Behind the robot's front hood sits a lit status panel. Design the frame that holds its lamp board and its lens, and joins both to the hood.

Positions are from the drive axle's middle on the floor, x forward, z up. The hood is a 3 mm ABS skin. Its outside passes smoothly through x = 275, 258 and 208 at z = 580, 765 and 950, and bows back 12 mm toward sides that are 224, 205 and 186 from the centre. Its opening is 196 × 132, corner radius 16, centred at z = 758. The 3 mm lens fills that opening flush, with 0.5 mm play all round.

The board is 170 × 100 × 1.6. The middle of its front face is at x = 228, z = 753, facing 10° upward. It has four 3.2 mm holes on 160 × 90, and its LEDs lie within 146 × 84. It must come off from behind.

Board and lens weigh about 150 g. We build 300 a year.

The front of this frame has to follow a skin curved both ways, while its back is flat for the board. At 300 a year that shape is printed, with supports, rather than moulded. ABS bonds to the ABS hood.

A 2 mm wall, 190 × 126 outside, stands on a 2 mm floor with a 146 × 84 window for the LEDs. From 19 mm above the board it widens to a rim of 210 × 146. The rim laps the hood by 5 to 7 mm round the opening. Inside, its ledge reaches at least 5 mm in from the opening's edge, so the lens has at least 4.5 mm to bond to. The front is trimmed to the hood's inner surface less 0.1 mm for adhesive.

Four 9 mm bosses, 10 mm high, have 2.3 mm pilots at the board's holes. Tapping screws go in from behind, so the board can be changed with the frame still bonded in.

CAD program (CadQuery, mm):

```python
"""Front frame. Its origin is the middle of the board's front face: x to the robot's left, y up along the board, z out toward the lens, 10 degrees above level."""

from math import cos, radians, sin, sqrt, tan
import cadquery as cq

TAPPING_PILOT = 2.3
WALL = 3
BOND = 0.1
REAR, HALF_WIDTH = -274, 259  # the robot's base in plan, at z = 251
REAR_R = 80
LEAN = 6
HATCH_LEAN = 10
SHELL_Z = 251
SEAM_Z = 606
HOOD_ROWS = [(580, 275, 12), (765, 258, 12), (950, 208, 12)]
FRONT_PANEL, FRONT_PANEL_Z, FRONT_PANEL_LEAN, FRONT_BOARD_X = (196, 132, 16), 758, 10, 228  # wide, high, corner
STATUS_WINDOW = (146, 84, 6)
FRAME_DEPTH = 22
FRAME_LAP = 7
FRAME_LEDGE = 5
STATUS_HOLES = [(a * 80, b * 45) for a in (1, -1) for b in (1, -1)]


def window(z, size, depth, grow=0):
    outline = (
        cq.Sketch()
        .rect(size[0] + 2 * grow, size[1] + 2 * grow)
        .vertices()
        .fillet(size[2] + grow)
    )
    return cq.Workplane("XY", origin=(0, 0, z)).placeSketch(outline).extrude(depth)


def half_width(z):
    return HALF_WIDTH - (z - SHELL_Z) * tan(radians(LEAN))


def rear_x(z, lean=LEAN):
    return REAR + (SEAM_Z - SHELL_Z) * tan(radians(LEAN)) + (z - SEAM_Z) * tan(radians(lean))


def plan(z, inset, front, rear, half, bow):
    """A level section of the base: bowed front, straight sides and rear."""
    radius, y = (half ** 2 + bow ** 2) / (2 * bow) - inset, half - inset
    corner = front - inset - radius + sqrt(radius ** 2 - y ** 2)
    section = (
        cq.Workplane("XY", origin=(0, 0, z))
        .moveTo(corner, y)
        .lineTo(rear + inset, y)
        .lineTo(rear + inset, -y)
        .lineTo(corner, -y)
        .threePointArc((front - inset, 0), (corner, y))
        .wire()
    )
    return section.val().fillet2D(REAR_R - inset, section.vertices("<X").vals())


def hood_body(inset=0):
    side, back = inset / cos(radians(LEAN)), inset / cos(radians(HATCH_LEAN))
    return cq.Solid.makeLoft(
        [plan(z, side, front, rear_x(z, HATCH_LEAN) + back - side, half_width(z), bow) for z, front, bow in HOOD_ROWS]
    )


FRONT_BOARD_AT = cq.Plane(
    origin=(FRONT_BOARD_X, 0, FRONT_PANEL_Z - 5),
    xDir=(0, 1, 0),
    normal=(cos(radians(FRONT_PANEL_LEAN)), 0, sin(radians(FRONT_PANEL_LEAN))),
).location


def light_box(panel, depth):
    """A status panel's frame: the board screws to its back, and its rim laps both shell and lens."""
    rim_z = FRAME_DEPTH - WALL
    return (
        window(0, panel, depth, grow=2 - FRAME_LEDGE)
        .union(window(rim_z, panel, depth - rim_z, grow=FRAME_LAP))
        .cut(window(2, panel, depth, grow=-FRAME_LEDGE))
        .cut(window(0, STATUS_WINDOW, 2))
        .union(cq.Workplane("XY").pushPoints(STATUS_HOLES).circle(9 / 2).extrude(10))
        .cut(cq.Workplane("XY").pushPoints(STATUS_HOLES).circle(TAPPING_PILOT / 2).extrude(10))
    )


hood = cq.Workplane(obj=hood_body(WALL + BOND).moved(FRONT_BOARD_AT.inverse))
result = light_box(FRONT_PANEL, 2 * FRAME_DEPTH).intersect(hood)
```
